- Hand-carried housing that splits one water supply among three valves; 3,000 a year.
- Datum: where the port axes cross, z up, mm. Inlet along +x; branches at 180° and 180 ± 42°, each with a 76 ball centred 135 out.
- Beyond each ball centre: sleeve, M84 × 1.5, flange at 41, O-ring nose for a 79 bore. Before it: rear seat, 61 across, back at 33.
- Above it: stem 16.9, its 20 collar from 50.3; gland M22 × 1.5, 54.8 to 64; lever 22.5 wide from 65.5 up, swinging 90° (outer ones outward, middle ±45°); latch nose 7.4 wide, 15 to 20 out, down to 61.
- Inlet spigot: M78 × 1.5, x 21.2 to 5.5; gasket to 1.5.
- Carrying stud: M12, x −96.5, z 42 to 54.
- Coupling rings, up to 125 across, clear the ground.
- 1.6 MPa, proof 2.4; salt water, frost.

No straight core pin can form a branching cavity, so I cast the body round one sand core, in a gravity die. A356 treated to T6 keeps it light and strong. With walls of 6.5 mm, the hoop stress round a valve at proof is 2.4 × 41.5 / 6.5 = 15 MPa. The flat-topped common chamber bends and is worse off, so each body needs a pressure test.

Seats and ports carry 1.5 mm of stock and are bored. The 79 mm bore also lets the ball in from the outlet.

Each stem boss is recessed to z 64 but keeps a rim up to 69, whose two walls stop the lever's flanks 90° apart. Two notches, 8 mm wide and 3 mm deep, take the latch nose with 0.3 mm on each side.

Four feet reach 68 mm below the axis, 5.5 mm lower than the largest ring. They are cored 19.5 mm deep, so that they freeze with the wall. Powder coat keeps salt water off the outside.

CAD program (CadQuery, mm):

```python
"""Body."""

import cadquery as cq
from math import cos, radians, sin, sqrt, tan

AXIS_H, FAN, REACH, SWING = 68, 42, 135, 90
BRANCHES = (180, 180 + FAN, 180 - FAN)  # middle, near and far outlet
FIRST_NOTCH = (-SWING / 2, 0, -SWING)  # the side levers shut outward; the middle one swings to both sides
INLET_X = 37.5
WALL, STOCK, CAST_DRAFT = 6.5, 1.5, 2
BULB_R, PIPE_R, MIDDLE_PIPE_R, FLARE_R = 48, 34, 32.5, 35
COLLAR_R, COLLAR_U, MOUTH_U, MOUTH_EDGE = 49.5, 17, 41, 0.8
DECK_R, DECK_Z, DECK_EDGE = 93, 33.8, 10
NECK_R, SHOULDER_X, SHOULDER_R = 47.5, -22, 13
BRIDGE_R, BRIDGE_Z, BRIDGE_EDGE = 153, 21, 9  # joins neighbouring chambers
WEB_R, WEB_T, WEB_HOLE, WEB_HOLE_R = 180, 8, 11, 168
FOOT_D, FOOT_U, NECK_FOOT_X = 15, 12, 4  # feet under the valves and the neck keep all claw rings off the ground
FOOT_CORE_D, FOOT_CORE_DEPTH = 6, 19.5  # each foot is cored from its sole, so that it freezes with the wall
BOSS_R, BOSS_Z, RIM_R, RIM_Z = 19.5, 64, 15.2, 69
NOTCH_W, NOTCH_U, NOTCH_DEPTH, NOTCH_CORNER = 8, 12.7, 3, 1.5
POST_X, POST_R, POST_Z = -96.5, 11, 54
POST_THREAD, POST_DRILLED = 15, 17.8
ARROW_U, ARROW_L, ARROW_W, ARROW_HEAD, ARROW_H = 24, 12, 3, 4.5, 1  # raised marks on the collars
SWING_ARROW_R, SWING_ARROW_HALF = 28, 16
BALL_R = 38
BORE_R = 25
SEAT_U = 33
REAR_SEAT_R = 30.5
SEAT_PLAY = 0.1
THROAT_R, CHAMBER_U, SEAL_BORE_R, SEAL_BORE_U = 25.5, 15, 39.5, 25
PITCH = 1.5
RELIEF_W = 3.15
STEM_D = 17
STEM_COLLAR_Z = 50
GLAND_THREAD = 22
GLAND_TAPPED = 11.6
SLEEVE_THREAD = 84
INLET_THREAD, INLET_BORE = 39, 31.5  # radii of the Storz 75-B coupling
RING_T = 15.5
SPIGOT_L = 32
BACK_GAP = 0.8
GASKET_SET = 4
SHANK, GASKET_SEAT = RING_T + BACK_GAP, SPIGOT_L + GASKET_SET  # from the face to the socket's mouth and floor
MOUTH_X = INLET_X - SHANK
LEVER_W = 22.5
STUD_D = 12
STUD_PITCH = 1.75


def along(x):
    return cq.Location((x, 0, 0))


def about_z(angle):
    return cq.Location((0, 0, 0), (0, 0, 1), angle)


VALVES = [about_z(a) * along(REACH) for a in BRANCHES]
CROTCHES = [about_z(180 + side * FAN / 2) for side in (1, -1)]
OUTWARD = cq.Location(cq.Plane.named("YZ"))  # lays a round piece along a port


def placed(part, *places):
    """Copies of a part, one at each place."""
    return cq.Workplane(obj=cq.Compound.makeCompound([part.val().moved(place) for place in places]))


def turned(outline):
    """A solid about z from its outline of (radius, height)."""
    return cq.Workplane("XZ").polyline(outline).close().revolve(360, (0, 0, 0), (0, 1, 0))


def rounded(outline, corners, radius):
    """A section with the selected corners rounded."""
    return cq.Sketch().polygon([*outline, outline[0]]).vertices(corners).fillet(radius)


def blended(first, second, radius):
    """Two solids, joined with a fillet."""
    own_edges = cq.Compound.makeCompound(first.edges().vals() + second.edges().vals())

    def in_joint(edge):
        return cq.Vertex.makeVertex(*edge.positionAt(0.4).toTuple()).distance(own_edges) > 1e-3

    return first.union(second).edges().filter(in_joint).fillet(radius)


def tapped(d, pitch, depth, drilled):
    """A blind thread, downward from z = 0."""
    core = (d - pitch) / 2
    return turned([(0, 0), (d / 2, 0), (d / 2, -depth), (core, -depth), (core, -drilled), (0, -drilled - core * tan(radians(20)))])


def post(radius, top, foot):
    """A cast boss, drafted from its top toward its foot."""
    return turned([(0, foot), (radius + abs(top - foot) * tan(radians(CAST_DRAFT)), foot), (radius, top), (0, top)])


def cast_foot(x):
    return post(FOOT_D / 2, -AXIS_H, -PIPE_R).edges("<Z").fillet(2).translate((x, 0, 0))


def foot_core():
    return post(FOOT_CORE_D / 2, FOOT_CORE_DEPTH - AXIS_H, -AXIS_H - 1).edges(">Z").fillet(2)


def branch(pipe_r, start):
    """Pipe, flare and bulb of one outlet with its stem boss and foot, along x from the ball's centre."""
    flare = (-sqrt((BULB_R + FLARE_R) ** 2 - (pipe_r + FLARE_R) ** 2), pipe_r + FLARE_R)
    meet = tuple(c * BULB_R / (BULB_R + FLARE_R) for c in flare)
    bulb = (
        cq.Workplane()
        .polyline([(0, BULB_R), (MOUTH_U, BULB_R), (MOUTH_U, 0), (start, 0), (start, pipe_r), (flare[0], pipe_r)])
        .radiusArc(meet, -FLARE_R)
        .radiusArc((0, BULB_R), BULB_R)
        .close()
        .revolve(360, (0, 0, 0), (1, 0, 0))
        .rotate((0, 0, 0), (1, 0, 0), -90)
    )
    return blended(blended(bulb, post(BOSS_R, RIM_Z, PIPE_R), 2), cast_foot(FOOT_U), 2)


def deck(wall=0):
    """The flat-topped chamber between the side pipes."""
    r, z = DECK_R - wall, DECK_Z - wall
    section = rounded([(0, -z), (r, -z), (r, z), (0, z)], ">X", DECK_EDGE - wall / 2)
    return (
        cq.Workplane("XZ")
        .placeSketch(section)
        .revolve(2 * FAN, (0, 0, 0), (0, 1, 0))
        .rotate((0, 0, 0), (0, 0, 1), BRANCHES[2])
    )


def rib(start, end, height, edge, width):
    """A rib along x with a rounded, drafted end."""
    back = end - height * tan(radians(CAST_DRAFT))
    section = rounded([(start, -height), (back, -height), (end, 0), (back, height), (start, height)], ">>X[1]", edge)
    return cq.Workplane("XZ").placeSketch(section).extrude(width / 2, both=True)


def arrow(swing):
    """A mark on a collar: along the outlet, as its lever lies when open, or round the stem of the lever that swings to both sides."""
    if swing:
        inner, outer = SWING_ARROW_R - ARROW_W / 2, SWING_ARROW_R + ARROW_W / 2
        c, s = cos(radians(SWING_ARROW_HALF)), sin(radians(SWING_ARROW_HALF))
        shaft = (
            cq.Workplane()
            .moveTo(outer * c, -outer * s)
            .threePointArc((outer, 0), (outer * c, outer * s))
            .lineTo(inner * c, inner * s)
            .threePointArc((inner, 0), (inner * c, -inner * s))
            .close()
            .val()
        )
        mark = cq.Sketch().face(shaft)
        heads = [about_z(side * SWING_ARROW_HALF) * along(SWING_ARROW_R) * about_z(side * 90) for side in (1, -1)]
    else:
        length = ARROW_L - ARROW_HEAD
        mark = cq.Sketch().push([(ARROW_U + length / 2, 0)]).rect(length, ARROW_W).reset()
        heads = [along(ARROW_U + length)]
    triangle = [(ARROW_HEAD * cos(radians(a)), ARROW_HEAD * sin(radians(a))) for a in (0, 120, 240, 0)]
    mark = mark.push(heads).polygon(triangle).reset().clean()
    return (
        cq.Workplane(origin=(0, 0, COLLAR_R - 2))
        .placeSketch(mark)
        .extrude(2 + 2 * ARROW_H, taper=2 * CAST_DRAFT)
        .intersect(cq.Workplane("YZ").circle(COLLAR_R + ARROW_H).extrude(MOUTH_U, both=True))
    )


def body_outside():
    side = branch(PIPE_R, 10 - REACH)
    middle = blended(branch(MIDDLE_PIPE_R, -60), post(POST_R, POST_Z, BORE_R).translate((-POST_X - REACH, 0, 0)), 2)
    section = rounded([(MOUTH_X, 0), (MOUTH_X, NECK_R), (SHOULDER_X, NECK_R), (SHOULDER_X, 0)], "<X and >Y", SHOULDER_R)
    neck = cq.Workplane().placeSketch(section).revolve(360, (0, 0, 0), (1, 0, 0))
    shell = deck().union(placed(side, VALVES[1])).union(placed(side, VALVES[2]))
    shell = blended(shell, blended(neck, cast_foot(NECK_FOOT_X), 2), 6).union(placed(middle, VALVES[0]))
    for crotch in CROTCHES:
        shell = blended(shell, placed(rib(70, BRIDGE_R, BRIDGE_Z, BRIDGE_EDGE, 32), crotch), 2)
    collar = turned([(0, COLLAR_U), (BULB_R - 0.5, COLLAR_U), (COLLAR_R, COLLAR_U + 2), (COLLAR_R, MOUTH_U - MOUTH_EDGE),
                     (COLLAR_R - MOUTH_EDGE, MOUTH_U), (0, MOUTH_U)])
    shell = shell.union(placed(collar, *[v * OUTWARD for v in VALVES]))
    shell = shell.union(placed(rib(BRIDGE_R - 10, WEB_R, WEB_T / 2, 1, 36), *CROTCHES))
    for v, swing in zip(VALVES, (True, False, False)):
        shell = shell.union(placed(arrow(swing), v))
    return shell.cut(placed(foot_core(), *[v * along(FOOT_U) for v in VALVES], along(NECK_FOOT_X)))


CORED_PORT, CORED_INLET = SLEEVE_THREAD / 2 - PITCH / 2 - STOCK, INLET_THREAD - PITCH / 2 - STOCK


def chamber(pipe_r, start):
    """The cored room of one branch, with stock on all that is bored"""
    inner, pocket, seal, floor = BULB_R - WALL, REAR_SEAT_R - STOCK, SEAL_BORE_R - STOCK, STOCK - SEAT_U
    meet = (-sqrt(inner**2 - pocket**2), pocket)
    return (
        cq.Workplane()
        .polyline([(0, inner), (CHAMBER_U - 4, inner), (CHAMBER_U, seal), (SEAL_BORE_U, seal), (SEAL_BORE_U + 3, CORED_PORT),
                   (MOUTH_U + 5, CORED_PORT), (MOUTH_U + 5, 0), (start, 0), (start, pipe_r - WALL), (-50, pipe_r - WALL),
                   (-SEAT_U - 5, THROAT_R), (floor, THROAT_R), (floor, pocket), meet])
        .radiusArc((0, inner), inner)
        .close()
        .revolve(360, (0, 0, 0), (1, 0, 0))
        .rotate((0, 0, 0), (1, 0, 0), -90)
    )


def waterway():
    """All that the sand core leaves free"""
    side, seat = chamber(PIPE_R, 15 - REACH), INLET_X - GASKET_SEAT
    section = rounded(
        [(0, MOUTH_X + 5), (CORED_INLET, MOUTH_X + 5), (CORED_INLET, seat + STOCK), (INLET_BORE, seat + STOCK), (INLET_BORE, seat - 4),
         (NECK_R - 8, seat - 8), (NECK_R - 8, SHOULDER_X + 10), (NECK_R - 12, SHOULDER_X + 6), (BORE_R - 2, SHOULDER_X + 2),
         (0, SHOULDER_X + 2)],
        cq.selectors.BoxSelector((INLET_BORE + 0.1, SHOULDER_X, -1), (NECK_R, MOUTH_X, 1)),
        2,
    )
    inlet = cq.Workplane("XZ").placeSketch(section).revolve(360, (0, 0, 0), (0, 1, 0))
    return (
        deck(WALL)
        .union(placed(side, VALVES[1]))
        .union(placed(side, VALVES[2]))
        .cut(cq.Workplane("YZ", origin=(seat - 9, 0, 0)).rect(200, 200).extrude(100))
        .union(placed(chamber(MIDDLE_PIPE_R, -65), VALVES[0]))
        .union(placed(inlet, OUTWARD))
    )


def socket_outline(radius, mouth, relief, floor):
    """A threaded socket with a relief above its floor"""
    return [(radius + 0.3, mouth), (radius, mouth - 0.3), (radius, floor + relief), (radius + 0.3, floor + relief), (radius + 0.3, floor)]


def boss_cuts():
    """The lever's recess, which leaves the stop rim; the two latch notches; the stem's bore."""
    gland, stem, thread_end, flank = GLAND_THREAD / 2, STEM_D / 2, BOSS_Z - GLAND_TAPPED, -LEVER_W / 2
    recess = cq.Workplane(origin=(0, 0, BOSS_Z)).circle(RIM_R).extrude(10)
    sweep = (
        cq.Workplane(origin=(0, 0, BOSS_Z))
        .polyline([(0, flank), (25, flank), (25, 25), (flank, 25), (flank, 0)])
        .close()
        .extrude(10)
    )
    notch = (
        cq.Workplane(origin=(NOTCH_U + 5, 0, BOSS_Z - NOTCH_DEPTH))
        .rect(10, NOTCH_W)
        .extrude(10)
        .edges("|Z")
        .fillet(NOTCH_CORNER)
    )
    bore = turned([(0, BALL_R), (stem, BALL_R), (stem, STEM_COLLAR_Z - 0.9), (stem + 0.5, STEM_COLLAR_Z), (gland - PITCH / 2, STEM_COLLAR_Z),
                   (gland - PITCH / 2, thread_end), (gland, thread_end), (gland, BOSS_Z), (0, BOSS_Z)])
    return recess.union(sweep).union(notch).union(notch.rotate((0, 0, 0), (0, 0, 1), SWING)).union(bore)


port = [(0, MOUTH_U), *socket_outline(SLEEVE_THREAD / 2, MOUTH_U, RELIEF_W, SEAL_BORE_U), (SEAL_BORE_R + 0.7, SEAL_BORE_U),
        (SEAL_BORE_R, SEAL_BORE_U - 1.5), (SEAL_BORE_R, 5), (REAR_SEAT_R + SEAT_PLAY, 5), (REAR_SEAT_R + SEAT_PLAY, -SEAT_U), (0, -SEAT_U)]
inlet = [(0, MOUTH_X), *socket_outline(INLET_THREAD, MOUTH_X, 2 * RELIEF_W, INLET_X - GASKET_SEAT), (0, INLET_X - GASKET_SEAT)]
web_hole = cq.Workplane().circle(WEB_HOLE / 2).extrude(WEB_T, both=True)
body = (
    body_outside()
    .cut(waterway())
    .cut(placed(turned(port), *[v * OUTWARD for v in VALVES]))
    .cut(placed(turned(inlet), OUTWARD))
    .cut(placed(boss_cuts(), *[v * about_z(a) for v, a in zip(VALVES, FIRST_NOTCH)]))
    .cut(placed(web_hole, *[c * along(WEB_HOLE_R) for c in CROTCHES]))
    .cut(tapped(STUD_D, STUD_PITCH, POST_THREAD, POST_DRILLED).translate((POST_X, 0, POST_Z)))
)

result = body
```
